A cover is needed round a shaft coupling between a robot's hull and its track unit.

- Datum: the outer face of the hull's side, on the shaft's axis.
- The hull's side is 2 mm thick and has an 80.1 mm hole.
- Behind it lies a motor spacer, 22 mm thick with an 80 mm bore. This part must keep the spacer concentric with that hole. The far 2 mm of the bore belong to the gearbox.
- The track unit's plate faces the hull at 44 mm. It can close an opening up to 86 mm across.
- On that plate, three screw heads of 10.5 mm stand on a 68 mm circle, inside the cover.
- The coupling is 54 mm across and turns at 120 rpm.
- No working load; sand and salt spray outside.
- 24 a year.

One turned ring can both cover the coupling and locate the spacer, because hull hole and spacer bore almost share a diameter. It is bored from aluminium bar and anodised against salt.

A 79.95 mm spigot, 10 mm long, passes through the 2 mm hull side and enters the spacer by 8 mm. The body is 86 mm across, so its shoulder stops against the hull.

The screw heads set the bore: they reach 68 + 10.5 = 78.5 mm across, and a 79.5 mm bore clears them by 0.5 mm all round. That leaves a 3.25 mm wall. Inside the spigot the bore steps down to 74 mm, to keep 3 mm of wall there.

The body is 43.8 mm long in the 44 mm space. The 0.2 mm gap ensures that the track unit seats on its own supports and not on the guard.

CAD program (OpenSCAD, mm):

```openscad
// Coupling guard.

$fn = 180;

EDGE = 0.5;  // lead-in chamfer on turned pieces
TRACK_Y = 365;
PLATE_T = 4;
PLATE_IN = 61;
PLATE_OUT = PLATE_IN + PLATE_T;
GUARD_D = 86;
GUARD_BORE = 79.5;
GUARD_SPIGOT = 10;
HULL_HALF = 256;
GEARBOX_PILOT = 80;

length = TRACK_Y - PLATE_OUT - HULL_HALF - 0.2;

// Half of the turned piece. Every outer corner has a lead-in.
module half_section() {
    spigot_r = (GEARBOX_PILOT - 0.05) / 2;
    spigot_bore_r = (GEARBOX_PILOT - 6) / 2;
    guard_r = GUARD_D / 2;
    bore_r = GUARD_BORE / 2;

    polygon([
        // outside, going up
        [spigot_r - EDGE, -GUARD_SPIGOT],
        [spigot_r, -GUARD_SPIGOT + EDGE],
        [spigot_r, 0],
        [guard_r - EDGE, 0],
        [guard_r, EDGE],
        [guard_r, length - EDGE],
        [guard_r - EDGE, length],
        // inside, going down
        [bore_r + EDGE, length],
        [bore_r, length - EDGE],
        [bore_r, 3],
        [spigot_bore_r + EDGE, 3],
        [spigot_bore_r, 3 - EDGE],
        [spigot_bore_r, -GUARD_SPIGOT + EDGE],
        [spigot_bore_r + EDGE, -GUARD_SPIGOT]
    ]);
}

module guard() {
    rotate_extrude() half_section();
}

guard();
```
